Needed: the energy store for a hand-started toy cart, 40,000 a year and free of lead. It has to hold at least 0.4 J at 4,000 rpm and weigh no more than 35 g. It is pressed onto a ground spindle seat, 2.52 mm in diameter and 12 mm long, up to a 4 mm flange. A 2 mm axle passes 20.8 mm below the spindle's centre, the end walls stand 26 mm fore and aft of it, and the side walls are 34 mm apart. Its own weight presses the spindle on the wheels, so it has to run without shaking.

Energy per gram is what counts, so the metal goes to the rim. The axle limits the radius; at 35 mm diameter the flywheel clears it by about 2 mm.

The rim is 6 mm wide and about 7 mm deep, on a 2 mm web. That gives about 30 g and 5.4 × 10⁻⁶ kg m², or 0.47 J at 4,000 rpm. A plain disc of the same mass and diameter would hold about a seventh less.

Zinc is dense, lead-free and quick to die-cast. The sides of rim and hub have at least 3° of draft and rounded edges, so that the casting leaves the die.

The hub is 5.4 mm across and 12 mm long, to use the whole seat and keep the wheel square. Its bore is reamed to 2.5 mm, a press fit of 0.02 mm, with a lead-in at the end that goes on first. Rim and bore are cut in one chucking, which makes them concentric and balances the wheel.

The part in CadQuery (millimetres):

```python
"""Flywheel. Rim and bore are cut in one chucking, which balances it."""

import math
import cadquery as cq

FLY_BORE = 2.5
LEAD_IN = 0.3
SKIM = 0.25  # turned off the rim
DRAFT = 3  # degrees, on the zinc castings
FLY_D, FLY_W = 35, 6
FLY_RIM, FLY_WEB, FLY_HUB_D, FLY_HUB_L, FLY_EDGE = 7, 2, 5.4, 12, 0.7


def taper(height):
    return height * math.tan(math.radians(DRAFT))


def reamed_bore(mouth, end, diameter):
    """A hub's bore along z, with a lead-in at its mouth."""
    way = math.copysign(LEAD_IN, end - mouth)
    return (
        cq.Workplane("XZ")
        .polyline([
            (0, mouth),
            (diameter / 2 + LEAD_IN, mouth),
            (diameter / 2, mouth + way),
            (diameter / 2, end),
            (0, end),
        ])
        .close()
        .revolve(360, (0, 0, 0), (0, 1, 0))
    )


machined = True

out, inside = FLY_D / 2 + SKIM + taper(FLY_W / 2), FLY_D / 2 - FLY_RIM
flywheel = (
    cq.Workplane("XZ")
    .polyline([
        (0, 0),
        (out, 0),
        (out - taper(FLY_W / 2), FLY_W / 2),
        (inside + taper(FLY_W), FLY_W / 2),
        (inside, FLY_WEB / 2),
        (FLY_HUB_D / 2, FLY_WEB / 2),
        (FLY_HUB_D / 2 - taper(FLY_HUB_L / 2), FLY_HUB_L / 2),
        (0, FLY_HUB_L / 2),
    ])
    .close()
    .revolve(360, (0, 0, 0), (0, 1, 0))
    .edges("%CIRCLE")
    .filter(lambda e: 0.1 < e.Center().z < FLY_HUB_L / 2 - 0.1)
    .fillet(FLY_EDGE)
    .mirror("XY", union=True)
)
if machined:
    turned = cq.Workplane("XY").circle(FLY_D / 2).extrude(FLY_HUB_L, both=True)
    flywheel = flywheel.intersect(turned).cut(reamed_bore(FLY_HUB_L / 2, -FLY_HUB_L / 2, FLY_BORE))

result = flywheel
```
